Two small lenses must be held in line, and moved together to set focus at assembly. Measure z along their axis from the fold of the light path, toward the camera.

The doublet, 10.94 mm across, seats on its camera-side face at z = 20.33 and ends at z = 16.9. The front meniscus, also 10.94 mm, seats on its rear face at z = 25.69; its front rim is at z = 32.63. Both need a 10 mm aperture.

The surrounding head has an M13 × 0.5 thread from z = 28.9 to 34.9, and the cell enters through it from the camera's side. A bracket later covers it at z = 34.9; a plate lies at z = 14.8. Allow ±1.5 mm of setting, reached from the camera's side and then locked. Temperatures run from −10 to +40 °C, and stray light must be absorbed. Annual need: 6,000.

Both lenses sit in one turned tube, so a single setting moves them together and their spacing cannot change. It is 6061-T6 aluminium, anodised black.

An 11 mm seat is bored from each end, 3.73 mm deep for the doublet and 7.51 mm for the meniscus, with a bore of 10 mm diameter between them. The 0.06 mm of room round each glass takes up thermal shrinkage, and flexible cement holds it to its shoulder.

The tube is 12.4 mm across, just small enough to pass through the M13 × 0.5 thread, which leaves walls of 0.7 mm. Its own thread is 4 mm long at the camera end. At the inner limit of setting, 2.8 mm stays engaged.

A length of 16.6 mm spans z = 16.6 to 33.2. At the two limits it clears the plate by 0.3 mm and the bracket by 0.2 mm. Two end notches, 1 mm wide, take a spanner.

The model, in FreeCAD:

```python
"""Objective cell. Its inner end is at z = 0 here, which is z = 16.6 in the brief.
Each lens's "at" is measured from the fold along the light, so it is minus the brief's z."""

from math import sqrt
import FreeCAD as App
import Part
from FreeCAD import Vector

OBJECTIVE_D = 11
APERTURE = 10
# first vertex, curves, thickness on the axis, aperture
FRONT_LENS = dict(at=-30.9, radii=(-8.1, -14.5), thick=(6.1,), clear_d=APERTURE)  # a thick meniscus that flattens the field
OBJECTIVE = dict(at=-20.5, radii=(72, 22, -21), thick=(1.2, 2.4), clear_d=APERTURE)


def sag(r, d):
    return r * (1 - sqrt(1 - (d / 2 / r) ** 2))


def seats(lens):
    """Where a lens's two faces cross its aperture: there one of them bears on its shoulder."""
    faces = ((0, lens["radii"][0]), (sum(lens["thick"]), lens["radii"][-1]))
    return [round(lens["at"] + z + sag(r, lens["clear_d"]), 2) for z, r in faces]


EDGE = 0.2
NOTCH_W, NOTCH_DEPTH = 1, 0.5  # for a spanner
OBJECTIVE_THREAD_D, OBJECTIVE_THREAD_L = 13, 4  # the cell is screwed up to 1.5 in or out to set zero dioptres
OBJECTIVE_CELL_D, OBJECTIVE_CELL_Z, OBJECTIVE_CELL_L = 12.4, 16.6, 16.6
OBJECTIVE_SEAT, FRONT_LENS_SEAT = -seats(OBJECTIVE)[0] - OBJECTIVE_CELL_Z, -seats(FRONT_LENS)[1] - OBJECTIVE_CELL_Z
RETAINER_D = 19


def spanner_notches(z):
    return Part.makeBox(
        2 * RETAINER_D, NOTCH_W, 2 * NOTCH_DEPTH, Vector(-RETAINER_D, -NOTCH_W / 2, z - NOTCH_DEPTH)
    )


top = OBJECTIVE_CELL_L
body = Part.makeCylinder(OBJECTIVE_CELL_D / 2, top - OBJECTIVE_THREAD_L)
thread = Part.makeCylinder(OBJECTIVE_THREAD_D / 2, OBJECTIVE_THREAD_L, Vector(0, 0, top - OBJECTIVE_THREAD_L))
thread = thread.makeChamfer(EDGE, [e for e in thread.Edges if e.BoundBox.ZMin > top - EDGE])

bore = Part.makeCylinder(APERTURE / 2, top)
front_lens_bore = Part.makeCylinder(OBJECTIVE_D / 2, top - FRONT_LENS_SEAT, Vector(0, 0, FRONT_LENS_SEAT))
objective_bore = Part.makeCylinder(OBJECTIVE_D / 2, OBJECTIVE_SEAT)

cell = body.fuse(thread)
for tool in (bore, front_lens_bore, objective_bore, spanner_notches(top)):
    cell = cell.cut(tool)

result = cell.removeSplitter()
Part.show(result)
```
